Food lies on this grid, 120 to 180 mm above the floor of a charcoal fire. Three sit side by side between stops 760 mm apart, and each must lift out alone. Front and rear they rest on steps whose inner edges are 460 mm apart and whose upright walls are 493 mm apart; the cooking surface is to stand 9 mm above the steps. A lifter with a hooked tip of 10 × 5 mm must catch the grid near its front edge. Up to 12 kg of food may lie on one grid, and sausages laid across it must not drop through. It is heated and cooled at every use, meets fat and salt, and is scraped clean. At three to a grill, 60,000 are made a year.

Cast iron holds heat for searing, and a sand mould forms bars, ties and lifting eye at once. Enamel keeps off rust and fat.

The grid is 251 × 488 mm. Three leave 7 mm between the stops, and each has 5 mm along its length; 600 K of heating lengthens the iron by about 3 mm. It overlaps each step by 14 mm.

Twelve bars at 22 mm pitch are joined by four ties. Everything is 9 mm thick and drafted 8° from the flat underside, so the pattern draws cleanly. Gaps narrow from 15 mm to 12.5 mm at the bottom, and their 3.5 mm corners help the sand to stand. Spread over twelve bars, 120 N on a 460 mm span gives about 6 MPa.

At the front tie a half-round eye of 24 mm radius takes the hook. It is the widest opening, so small food belongs elsewhere.

CAD program (FreeCAD, mm):

```python
"""Grate. Twelve bars and four ties, drafted upward, with an eye for the lifter at the front."""

import math

import FreeCAD as App
import Part
from FreeCAD import Vector

GRATE_T = 9
GRATE_D = 488
BARS = 12
BAR_PITCH = 22
BAR_W = 9
RING_R = 31

crown, draft = 7, 8
bay = (GRATE_D - BAR_W) / 3
ring_y = crown / 2 - 1.5 * bay
ring = Vector(0, ring_y, 0)
corner_r = 3.5
UP = Vector(0, 0, 1)


def box_corners(x, y, width, depth, radius):
    """Corner centres of a rounded rectangle, anticlockwise from the front right."""
    dx, dy = width / 2 - radius, depth / 2 - radius
    return [
        Vector(x + dx, y - dy, 0),
        Vector(x + dx, y + dy, 0),
        Vector(x - dx, y + dy, 0),
        Vector(x - dx, y - dy, 0),
    ]


def drafted(corners, radius, z, height, turn=0):
    """Solid from z over height, drawn in by the draft and rounded about its corner centres.

    With turn, the side that closes the outline is an arc about the ring centre:
    1 for anticlockwise, -1 for clockwise.
    """
    inset = abs(height) * math.tan(math.radians(draft))

    def slant(centre, normal):
        return Part.makeLine(
            centre + normal * radius + UP * z,
            centre + normal * (radius - inset) + UP * (z + height),
        )

    # outward normals at the start and end of each side
    ends = corners[1:] + corners[:1]
    normals = []
    for a, b in zip(corners, ends):
        normal = (b - a).cross(UP).normalize()
        normals.append((normal, normal))
    if turn:
        normals[-1] = tuple(
            ((p - ring) * turn).normalize() for p in (corners[-1], corners[0])
        )

    # sides and corners in order around the outline
    walls = []
    for i, (a, b) in enumerate(zip(corners, ends)):
        first, last = normals[i]
        following = normals[(i + 1) % len(corners)][0]
        side = slant(a, first)
        if turn and i == len(corners) - 1:
            angle = math.degrees(first.getAngle(last))
            walls.append(side.revolve(ring, UP * turn, angle))
        else:
            walls.append(side.extrude(b - a))
        angle = math.degrees(last.getAngle(following))
        walls.append(slant(b, last).revolve(b, UP, angle))

    caps = []
    for level in (z, z + height):
        rim = [
            e for wall in walls for e in wall.Edges
            if all(abs(v.Z - level) < 1e-6 for v in e.Vertexes)
        ]
        caps.append(Part.Face(Part.Wire(rim)))

    skin = Part.makeCompound(walls + caps)
    skin.sewShape()
    return Part.makeSolid(skin)


outline = box_corners(0, 0, (BARS - 1) * BAR_PITCH + BAR_W, GRATE_D, 6)

openings = []
reach = RING_R + corner_r
for column in range(BARS - 1):
    x = (column - (BARS - 2) / 2) * BAR_PITCH
    for row in (-1, 0, 1):
        gap = box_corners(x, row * bay, BAR_PITCH - crown, bay - crown, corner_r)
        turn = 0
        if row == -1 and abs(x) < RING_R:
            # the gap stops at the ring
            for i in (0, 3):
                gap[i].y = ring_y + math.sqrt(reach**2 - gap[i].x**2)
            turn = -1
        openings.append(drafted(gap, corner_r, GRATE_T, -GRATE_T, turn))

# half-round eye inside the ring
eye_x = math.sqrt((RING_R - crown - corner_r)**2 - corner_r**2)
eye = [Vector(x, ring_y + corner_r, 0) for x in (-eye_x, eye_x)]
openings.append(drafted(eye, corner_r, GRATE_T, -GRATE_T, 1))

grate = drafted(outline, 6, 0, GRATE_T).cut(Part.makeCompound(openings))
top_edges = [
    e for e in grate.Edges
    if all(abs(v.Z - GRATE_T) < 1e-5 for v in e.Vertexes)
]
grate = grate.makeFillet(2, top_edges)

result = grate
Part.show(result)
```
